Joins a leg to a skid on a 41 kg spraying drone. Origin where the two axes cross, at right angles; sizes in mm.
- The skid is a 20 mm tube that runs straight through.
- The leg is a 20 mm tube whose square end rests on the skid, 10 from its axis.
- An M4 bolt crosses the leg 34 up, parallel to the skid. Another crosses the skid at the origin, square to both tubes.
- A foam sleeve on the skid begins 24 from the leg's axis.
- One foot may carry the whole weight, 400 N, and takes its share of a landing at 1.5 m/s.
- Tubes are pushed in by hand at assembly, and a bent one must be replaceable.
- Wet grass, stones, farm chemicals. 1,200 a year.

At 1,200 a year a mould pays, and it gives both sockets in one shot; milled tees would be heavier and slower to make. I use PA6-GF30, which is stiff and tough enough for stones and hard landings.

The leg's end bears directly on the skid, so the weight passes from tube to tube and the tee mainly keeps them square. Its upright is 27 mm across and reaches 50 mm up, which holds the leg over 40 mm, twice its diameter. The barrel round the skid is 27.6 mm across and 40 mm long, and ends 4 mm short of the foam.

Bores are 20.1 mm for the leg and 20.2 mm for the skid, which has to slide right through. Their mouths have 0.6 mm lead-ins. Slides in the mould form the bores. The two 4.5 mm bolt holes are drilled in a jig, and the bolts let a bent tube be changed.

The model, in build123d:

```python
"""Skid tee."""

from build123d import *

CLEAR = {3: 3.4, 4: 4.5, 5: 5.5}  # clearance holes
FITTING_D = 27
FITTING_BORE = 20.1
SKID_BORE = 20.2
LEAD_IN = 0.6
TEE_D = 27.6
TEE_L = 40
TEE_H = 50
TEE_BOLT_Z = 34
UP = (Align.CENTER, Align.CENTER, Align.MIN)
DOWN = (Align.CENTER, Align.CENTER, Align.MAX)


def peg(d, start, end):
    """A round bar between two points."""
    with BuildPart() as bar:
        with BuildSketch(Plane(start, z_dir=Vector(end) - Vector(start))):
            Circle(d / 2)
        extrude(amount=(Vector(end) - Vector(start)).length)
    return bar.part


def skid_tee_body():
    with BuildPart() as tee:
        add(peg(TEE_D, (0, -TEE_L / 2, 0), (0, TEE_L / 2, 0)))
        Cylinder(FITTING_D / 2, TEE_H, align=UP, rotation=(0, 0, 90))
    return tee.part


with BuildPart() as tee:
    add(skid_tee_body())
    add(peg(SKID_BORE, (0, -TEE_L, 0), (0, TEE_L, 0)), mode=Mode.SUBTRACT)
    with Locations((0, 0, TEE_H)):
        CounterSinkHole(FITTING_BORE / 2, FITTING_BORE / 2 + LEAD_IN, TEE_H, counter_sink_angle=90)
    with Locations(Location((0, -TEE_L / 2, 0), (90, 0, 0)), Location((0, TEE_L / 2, 0), (-90, 0, 0))):
        Cone(SKID_BORE / 2, SKID_BORE / 2 + LEAD_IN, LEAD_IN, align=DOWN, mode=Mode.SUBTRACT)
    add([peg(CLEAR[4], (0, -TEE_D, TEE_BOLT_Z), (0, TEE_D, TEE_BOLT_Z)), peg(CLEAR[4], (-TEE_D, 0, 0), (TEE_D, 0, 0))], mode=Mode.SUBTRACT)

result = tee.part
```
